Four of these carry the two 1.5 mm hardened spindles in a micro servo's aluminium gear case, one at each end. Each sits in a 2.2 mm blind or stepped seat; three seats are 1.55 mm deep and one is 1.25 mm. The spindle's end has a 0.25 mm chamfer and reaches 1.4 mm into the seat; only in the shallow seat does it run right through. A gear runs over each seat and must rub on this part, not on the aluminium. The worst one takes 215 N sideways when the servo stalls, at almost no speed; otherwise its spindle turns in grease at up to 460 rpm, and the other spindle at up to 1,600 rpm. The yearly need is 24,000.

There is 0.35 mm between spindle and seat, which rules out a rolling bearing. A plain bush in phosphor bronze, turned from rod in one clamping, fits there and runs well on hardened steel.

The length is 1.6 mm, so the bush stands 0.05 mm proud of the deeper seats and its end face takes the thrust. The outside is 2.22 mm, which gives 0.02 mm of interference. Pressing it in closes the bore, so the bore is cut oversize and the bush goes in on a sizing mandrel. It ends at 1.52 mm, a running fit of 0.02 mm.

With both chamfers taken off, 1.1 mm of length carries the load: 215 / (1.5 x 1.1) = 130 MPa. That is high, and acceptable only because stalls are short; wear there has to be tested. A 0.15 mm chamfer leads the bush into its seat, and a 0.1 mm countersink catches the spindle.

The part in FreeCAD (millimetres):

```python
"""Pin bush. It is pressed home on z = 0, which closes its bore to this size. It goes in on a sizing mandrel, so the bore is sized last."""

import FreeCAD as App
import Part
from FreeCAD import Vector

LEAD_IN = 0.1
SEAT_LEAD_IN = 0.15
RUNNING_PLAY = 0.02
PRESS = 0.02
PIN_D = 1.5
BUSH_D, BUSH_L = 2.2, 1.6
PIN_BORE = PIN_D + RUNNING_PLAY

bush = Part.makeCylinder((BUSH_D + PRESS) / 2, BUSH_L)
seat_edges = [e for e in bush.Edges if abs(e.CenterOfMass.z) < 1e-4]
bush = bush.makeChamfer(SEAT_LEAD_IN, seat_edges)

bore = Part.makeCylinder(PIN_BORE / 2, BUSH_L + 2, Vector(0, 0, -1))
bush = bush.cut(bore)
mouth_edges = [
    e for e in bush.Edges
    if abs(e.CenterOfMass.z - BUSH_L) < 1e-4 and e.Curve.Radius < BUSH_D / 2 - LEAD_IN
]
bush = bush.makeChamfer(LEAD_IN, mouth_edges)

result = bush
Part.show(result)
```
